Datum: a robot's vertical base axis and the foot of its base; x forward, y left, z up, in mm.

- Job: bring water at 3,000 bar from a swivel above the robot to the first coupling at its shoulder.
- Swivel port: 7 from the axis at z = 2,921, opening toward x = 70, y = 441.
- Coupling port: at (70, 413, 442), opening downward.
- Both are 1/4 in cone-and-thread ports whose glands grip the tube up to 32 from its tip.
- A 60 mm square boom (top at z = 2,910) and post (face at x = 59, y from 396 to 456) carry the line. Bought clamps hold a tube's centre 11 off their faces.
- A coil of tube moves just above the coupling: 166 across about x = 150, z = 525, from y = 302 to 416.
- Post and tube turn together. 300 a year.

One piece, about 3.1 m long, avoids any joint between the two ports. It is cold-drawn 316 tube, 6.35 mm outside with a 2.1 mm wall. At 3,000 bar the hoop stress at the bore is 300 × (3.175² + 1.075²) / (3.175² − 1.075²) ≈ 380 MPa in tension, while the water presses on the same metal with 300. Together they make a von Mises stress of √3 × 300 × 3.175² / (3.175² − 1.075²) ≈ 590 MPa, against a yield of 690: it holds, with a factor of about 1.2. The stock is autofrettaged, which leaves the bore in compression. Heat would undo that, so the tube is bent cold and never welded.

From the swivel it runs along the boom, turns down and follows the post at x = 70, y = 441, where the clamps hold it. That line passes outside the moving coil.

The coupling opens downward, so the tube must arrive from below. It swings out from the post, drops past the port and returns in a half circle. All bends have a 35 mm radius, a former of five tube diameters. The last straight is 35 mm, just enough for the gland's grip. Both ends are coned to 59° and threaded.

The part in CadQuery (millimetres):

```python
"""Feed tube."""

import math
import cadquery as cq

SHOULDER_X, SHOULDER_Z = 150, 525
Z = cq.Vector(0, 0, 1)

COUPLING_SIZE = (38, 26, 22)
COUPLING_SEAT = 8
COUPLING_LIFT = COUPLING_SIZE[2] / 2
TUBE_D, TUBE_WALL, TUBE_TIP = 6.35, 2.1, 3.2
CONE_ANGLE = 59
TUBE_BEND = 35
GLAND_PORT = 11
TUBE_GRIP = 32


def inlet(place, before=0):
    return place - Z * (COUPLING_SEAT + before)


def bent_path(points, radius):
    edges, last = [], points[0]
    for a, b, c in zip(points, points[1:], points[2:]):
        back, on = (a - b).normalized(), (c - b).normalized()
        half = back.getAngle(on) / 2
        setback = radius / math.tan(half)
        crown = b + (back + on).normalized() * (radius / math.sin(half) - radius)
        start, end = b + back * setback, b + on * setback
        if (start - last).Length > 1e-5:
            edges.append(cq.Edge.makeLine(last, start))
        edges.append(cq.Edge.makeThreePointArc(start, crown, end))
        last = end
    return cq.Wire.assembleEdges([*edges, cq.Edge.makeLine(last, points[-1])])


def on_cone(r, angle=CONE_ANGLE):
    """How far from its tip a cone has that radius."""
    return (r - TUBE_TIP / 2) / math.tan(math.radians(angle / 2))


ARM_COIL_R = 80
POST = 60
POST_Y = 430
MAST_COUPLING = cq.Vector(SHOULDER_X - ARM_COIL_R, POST_Y - 17, SHOULDER_Z - 75)
FEED_Y = POST_Y + 11
POST_TOP = 2850
BOOM_TOP = POST_TOP + POST
FEED_CORNER = cq.Vector(MAST_COUPLING.x, FEED_Y, BOOM_TOP + COUPLING_LIFT)
FEED_WAY = cq.Vector(MAST_COUPLING.x, FEED_Y, 0).normalized()
SWIVEL_SIZE = (36, 36, 44)
SWIVEL_OUTLET = FEED_WAY * (SWIVEL_SIZE[0] / 2 - GLAND_PORT) + Z * (BOOM_TOP + COUPLING_LIFT)
FEED_LOW = inlet(MAST_COUPLING, TUBE_GRIP + TUBE_BEND + 3)
FEED_RETURN = FEED_LOW + cq.Vector(math.cos(math.radians(30)), math.sin(math.radians(30)), 0) * (2 * TUBE_BEND)
points = [
    SWIVEL_OUTLET,
    FEED_CORNER,
    cq.Vector(FEED_LOW.x, FEED_Y, 650),
    FEED_RETURN + Z * 80,
    FEED_RETURN,
    FEED_LOW,
    inlet(MAST_COUPLING),
]

tube = (
    cq.Workplane(cq.Plane(origin=points[0], normal=points[1] - points[0]))
    .circle(TUBE_D / 2)
    .circle(TUBE_D / 2 - TUBE_WALL)
    .sweep(bent_path(points, TUBE_BEND))
)

over = TUBE_D / 2 + 1
waste = (
    cq.Workplane("XZ")
    .polyline([(TUBE_TIP / 2, 0), (TUBE_TIP / 2, -1), (over, -1), (over, on_cone(over))])
    .close()
    .revolve(360, (0, 0), (0, 1))
    .val()
)
for end, inner in ((points[0], points[1]), (points[-1], points[-2])):
    place = cq.Location(cq.Plane(origin=end, normal=inner - end))
    tube = tube.cut(cq.Workplane(obj=waste.moved(place)))

result = tube
```
